- Closes the back of a pump casing and holds the fixed half of the shaft seal.
- Datum: the casing's joint face, positive toward the impeller.
- Casing bore: 162 mm, sealed by a 157 x 3 mm O-ring.
- The motor adapter clamps this part from behind in a recess 171 mm across and 5 mm deep. Two 1/4-20 screws through it, at 72 mm radius, 45° and 225°, must keep the part on the adapter when the motor is drawn out.
- Behind the recess the adapter is open to 90 mm across.
- Seal seat: 47.6 mm cup, back at -33.1 mm, rubbing face at -22 mm.
- Turning parts: sleeve 31.75 mm; seal head 51 mm, in front of the seat; hub 52 mm; impeller back at +23 mm.
- The seal needs water round it at all times.
- Pressure: 12 bar working, 18 bar proof; water up to 105 °C.
- 2,000 a year.

At proof the water pushes this part back with 1.8 × π/4 × 162² = 37 kN. The rim passes that to the adapter over a ring from 72 to about 85 mm radius, at some 6 MPa.

- **Form:** a 12 mm flat wall with a hollow hub for the seal. Behind the wall an open pocket saves iron. The wall's strength is to be tested.
- **Spigot:** 161.93 mm in the 162 mm bore. Its groove, 157.4 mm across, leaves the O-ring 2.3 mm, a 23% squeeze.
- **Wet face:** at +18.5 mm, 4.5 mm clear of the impeller.
- **Seal chamber:** it widens from 59 to 72 mm toward the impeller, so water floods the seal freely.
- **Throat:** 35 mm, 1.6 mm clear of the sleeve.
- **Bosses:** two on the pocket's wall hold the screw threads, which stay blind so that no water gets out.

Cast iron suits this thick, hollow shape, and a sand core forms the chamber. Rim, spigot and seal seat are turned in one chucking, so that the seal sits true to the shaft.

CAD program (FreeCAD, mm):

```python
"""Cover. Closes the casing and houses the seal"""

import math
import FreeCAD as App
import Part
from FreeCAD import Vector

DRAFT = 1
BREAK = 0.6  # chamfer of machined edges
POINT = 118
SPIGOT_FIT = 0.07  # mean play of the three turned spigots from the motor to the casing
QUARTER_D = 6.35
QUARTER_DRILL = 5.1
BLEND = 3
JOINT_X = -40
JOINT_BORE = 162
HUB_X = -40
SPRING_PILOT_L = 5
SEAL_L, SEAT_L, SEAT_D = 27, 11.1, 47.6  # 1.25 in elastomer bellows seal with a cup seat
SEAL_X = HUB_X + SPRING_PILOT_L - SEAL_L
RIM_D, RIM_T, COVER_BACK_X, COVER_RING_X, COVER_GROOVE = 171, 5, -79, -32, (157.4, 4)
COVER_X, COVER_T = -21.5, 12  # wet face and flat wall
COVER_BOSS_D, COVER_BOSS_L, COVER_THROAT = 66, 11, 35
COVER_SCREW_R, COVER_ANGLES, COVER_LUG_R, COVER_TAP = 72, [45, 225], 8, (QUARTER_D, 13.5, QUARTER_DRILL, 16)
ORIGIN, SHAFT = Vector(0, 0, 0), Vector(1, 0, 0)


def polar(r, angle):
    return r * math.cos(math.radians(angle)), r * math.sin(math.radians(angle))


def tan(angle):
    return math.tan(math.radians(angle))


def axial(x, r, angle):
    """A place at station x whose z points back along the shaft and whose x points outward."""
    back_along = App.Rotation(Vector(0, 1, 0), Vector(0, 0, -1), Vector(-1, 0, 0))
    return App.Placement(Vector(x, *polar(r, angle)), App.Rotation(SHAFT, angle) * back_along)


def outline(corners):
    """A face through corners (u, v) or (u, v, radius)."""
    points = [Vector(corner[0], corner[1], 0) for corner in corners]
    ends, arcs = [], []
    for i, (u, v, *radius) in enumerate(corners):
        p = points[i]
        if not radius:
            ends.append((p, p))
            arcs.append(None)
            continue
        r = radius[0]
        before = (points[i - 1] - p).normalize()
        after = (points[(i + 1) % len(points)] - p).normalize()
        half = before.getAngle(after) / 2
        reach = r / math.tan(half)
        start, end = p + before * reach, p + after * reach
        middle = p + (before + after).normalize() * (r / math.sin(half) - r)
        ends.append((start, end))
        arcs.append(Part.Arc(start, middle, end).toShape())
    edges = []
    for i, arc in enumerate(arcs):
        if arc:
            edges.append(arc)
        edges.append(Part.LineSegment(ends[i][1], ends[(i + 1) % len(ends)][0]).toShape())
    return Part.Face(Part.Wire(edges))


def half_section(origin, corners):
    """The half section of a round piece from corners (station, radius), with the piece's origin at that station."""
    return outline([(x - origin, *rest) for x, *rest in corners])


def ring(bore, outside, length, start=0):
    """The half section of a plain ring."""
    return outline([(start, bore / 2), (start + length, bore / 2), (start + length, outside / 2), (start, outside / 2)])


def tapped(d, deep, drill, drill_deep, point=POINT):
    """The room of a blind tapped hole, down from z = 0, with the drill's point."""
    tip = -drill_deep - drill / 2 / tan(point / 2)
    corners = [(0, 0), (d / 2, 0), (d / 2, -deep), (drill / 2, -deep), (drill / 2, -drill_deep), (0, tip), (0, 0)]
    profile = Part.Face(Part.makePolygon([Vector(r, 0, z) for r, z in corners]))
    return profile.revolve(ORIGIN, Vector(0, 0, 1), 360)


SEAL_CHAMBER = [(COVER_X, 36), (SEAL_X - 1, 29.5, 3)]
COVER_POCKET = [(COVER_BACK_X + COVER_BOSS_L, 36), (COVER_X - COVER_T, 43, 5), (COVER_X - COVER_T, 71.4, 4), (JOINT_X - RIM_T, 72)]
COVER_HOLES = [axial(-RIM_T, COVER_SCREW_R, angle) for angle in COVER_ANGLES]


def screw_bosses():
    """The drafted bosses of the cover's screws, kept clear of the O-ring groove."""
    root = COVER_X - COVER_T - JOINT_X + 0.5
    high, r = root + RIM_T, COVER_LUG_R + 1
    room = Part.makeCylinder(COVER_GROOVE[0] / 2 - 1, high + 2, Vector(-RIM_T - 1, 0, 0), SHAFT)
    bosses = []
    for angle in COVER_ANGLES:
        post = Part.makeCone(r, r - high * tan(2 * DRAFT), high)
        bosses.append(post.transformed(axial(root, COVER_SCREW_R, angle).toMatrix()).common(room))
    return bosses


def at_boss_foot(edge):
    """Whether an edge is where a screw boss meets the floor or the outer wall of the pocket."""
    c = edge.CenterOfMass
    if not -RIM_T + 0.01 < c.x < COVER_X - COVER_T - JOINT_X + 0.01:
        return False
    if math.hypot(c.y, c.z) > COVER_POCKET[-1][1]:
        return False
    centres = [polar(COVER_SCREW_R, angle) for angle in COVER_ANGLES]
    return any(math.hypot(c.y - y, c.z - z) < COVER_LUG_R + 1.5 for y, z in centres)


wet, back, rim, spigot = COVER_X, JOINT_X - RIM_T, (RIM_D - SPIGOT_FIT) / 2, (JOINT_BORE - SPIGOT_FIT) / 2
mouth, floor, seat, throat, grip = SEAL_X - 1, SEAL_X - SEAT_L, SEAT_D / 2, COVER_THROAT / 2, COVER_BOSS_D / 2
groove, wide = COVER_GROOVE

profile = half_section(JOINT_X, [
    *SEAL_CHAMBER, (mouth, seat + 0.8), (mouth - 1.5, seat), (floor, seat), (floor, throat), (COVER_BACK_X, throat),
    (COVER_BACK_X, grip - BREAK), (COVER_BACK_X + BREAK, grip), (COVER_BACK_X + COVER_BOSS_L, grip, 1), *COVER_POCKET,
    (back, rim - BREAK), (back + BREAK, rim), (JOINT_X, rim), (JOINT_X, spigot), (wet - 2, spigot), (wet, spigot - 1)])
profile.rotate(ORIGIN, SHAFT, COVER_ANGLES[0])  # the seam of the turned faces lies under a boss
cover = profile.revolve(ORIGIN, SHAFT, 360)

cover = cover.multiFuse(screw_bosses()).removeSplitter()
cover = cover.makeFillet(BLEND, [e for e in cover.Edges if at_boss_foot(e)])

cover = cover.cut(ring(groove, RIM_D, wide, COVER_RING_X - JOINT_X - wide / 2).revolve(ORIGIN, SHAFT, 360))  # O-ring groove
for place in COVER_HOLES:
    cover = cover.cut(tapped(*COVER_TAP).transformed(place.toMatrix()))

result = cover
Part.show(result)
```
